This wheel drives a rubber track from a hydraulic motor, at up to 550 N m and 20 rpm, both ways, in grit. Take the belt's middle plane as datum. The motor's 32 mm shaft has its shoulder 42 mm inboard and its end 12 mm outboard, with an M12 thread there for a 44 mm washer; its key is 10 x 8 x 45. Wrapped round the wheel, the belt's inner face lies 113 mm from the axis. The belt has 52 cross bars, 20 mm thick, and wraps half the wheel; the bars are centred on that radius, spaced seventeen to a full turn, between two rows of guide horns 23 mm apart. The yearly need is 120.

Seventeen pockets would take long to mill, so I cast them to shape in sand and machine only the hub. Each pocket has a radius of 11.5 mm for a bar of 10 mm radius, and opens slightly from the middle to both sides so that the pattern draws. The rim is 20 mm wide, which leaves 1.5 mm to each row of horns, and a 10 mm web carries it.

The hub runs from the shaft's shoulder to 13 mm outboard, 1 mm past the shaft's end, so the washer clamps the hub and not the shaft.

The key decides the iron. 550 N m at 16 mm is 34 kN, on 3 mm of height and 35 mm of straight length: 330 MPa. I choose ductile iron of grade 600-3, which yields at 370. The margin is thin and wants a test.

CAD program (build123d, mm):

```python
"""Track sprocket."""

from build123d import *

SPROCKET_TEETH = 17
BELT_R = 113
BAR_R = 10
SPROCKET = ([(29, -42), (30, -41), (30, -18), (33.2, -18), (33.5, -9), (37, -5), (83, -5), (86, -7), (88, -10), (110.6, -10), (111, 0), (110.6, 10), (88, 10), (86, 7), (83, 5), (36, 5), (32, 9), (31.5, 13)],
            [(17, -42), (16, -41), (16, 12), (17, 13)])
SPROCKET_KEYWAY = (10, 19.3)  # DIN 6885 on 32: width, floor from the axis


def turned(outside, inside=None):
    with BuildPart() as part:
        with BuildSketch(Plane.XZ):
            with BuildLine():
                Polyline(*outside, *(inside or [(0, z) for r, z in (outside[0], outside[-1]) if r])[::-1], close=True)
            make_face()
        revolve(axis=Axis.Z)
    return part.part


def hub_keyway(width, floor):
    with BuildPart() as part:
        Box(floor, width, 700, align=(Align.MIN, Align.CENTER, Align.CENTER))
    return part.part


def sprocket_pockets():
    """The seats of the belt's drive bars, drafted both ways from the middle."""
    with BuildPart() as pockets:
        with PolarLocations(BELT_R + 1.5, SPROCKET_TEETH, 90):
            add(turned([(BAR_R + 1.9, -11), (BAR_R + 1.5, 0), (BAR_R + 1.9, 11)]))
    return pockets.part


with BuildPart() as wheel:
    add(turned(*SPROCKET))
    add(sprocket_pockets(), mode=Mode.SUBTRACT)
    add(hub_keyway(*SPROCKET_KEYWAY), mode=Mode.SUBTRACT)

result = wheel.part
```
